- Job: takes charging current from a dock's sprung contact when a mobile robot parks against it.
- Datum: floor under the robot's middle, front toward −y.
- The dock touches at x = 50, z = 62 mm, and may miss sideways by 40 mm.
- It is bonded into a plastic bumper with a 5 mm wall. The bumper's face lies at y = −252.0 at that point, turned about 3° outward, and bows with a radius of about 520 mm.
- A lead arrives from behind through a 5 mm hole at the middle.
- An opposite pole starts just across the centreline: stay 1 mm short of x = 0.
- 25.2 V, 10 A; damp air with peroxide mist; repeated rubbing.
- 240 a year.

The dock's sideways error decides the length. A strip about 98 mm long covers 40 mm to each side of the nominal point and ends 1 mm from the centreline.

I cut it from 2 mm brass, 8 mm high. The section of 16 mm² carries 10 A at 0.6 A/mm², so heating in the strip is no concern, and brass solders well to the lead. Nickel plating protects the rubbing face from the damp.

The strip is laser cut flat, with one end round and one square, and then rolled to an outer radius of 520 mm. That single curve follows the bumper. With its face at y = −252.6 it stands about 0.6 mm proud at its middle. The bumper slopes outward above it and stands slightly proud of the strip's upper edge, so the dock's contact has to press at mid-height.

CAD program (build123d, mm):

```python
"""Contact. The origin is the middle of its outer face, which looks toward -y; the round end lies toward +x.

On the robot this point is at x = 50, y = -252.6, z = 62, and the strip is turned 4 degrees about z, counterclockwise seen from above.
"""

import math
from build123d import *

CONTACT_H = 8
CONTACT_T = 2
CONTACT_R = 520
CONTACT_ARC = 10.8
grow = 0
out = 0

with BuildPart() as part:
    with BuildSketch(Plane.XZ):
        with Locations((CONTACT_R - CONTACT_T, 0)):
            Rectangle(CONTACT_T + out, CONTACT_H + 2 * grow, align=(Align.MIN, Align.CENTER))
    revolve(axis=Axis.Z, revolution_arc=CONTACT_ARC + grow / 4)
with BuildPart() as placed:
    add(Pos(0, CONTACT_R) * Rot(0, 0, -90 - (CONTACT_ARC + grow / 4) / 2) * part.part)
    with BuildSketch(Plane.XZ):
        with Locations((CONTACT_R * math.sin(math.radians(CONTACT_ARC / 2)) - CONTACT_H / 2 - 0.2, 0)):
            Rectangle(CONTACT_H, 2 * CONTACT_H, align=(Align.MIN, Align.CENTER))
            Circle(CONTACT_H / 2 + grow + 0.01, mode=Mode.SUBTRACT)
    extrude(amount=10, both=True, mode=Mode.SUBTRACT)

result = placed.part
```
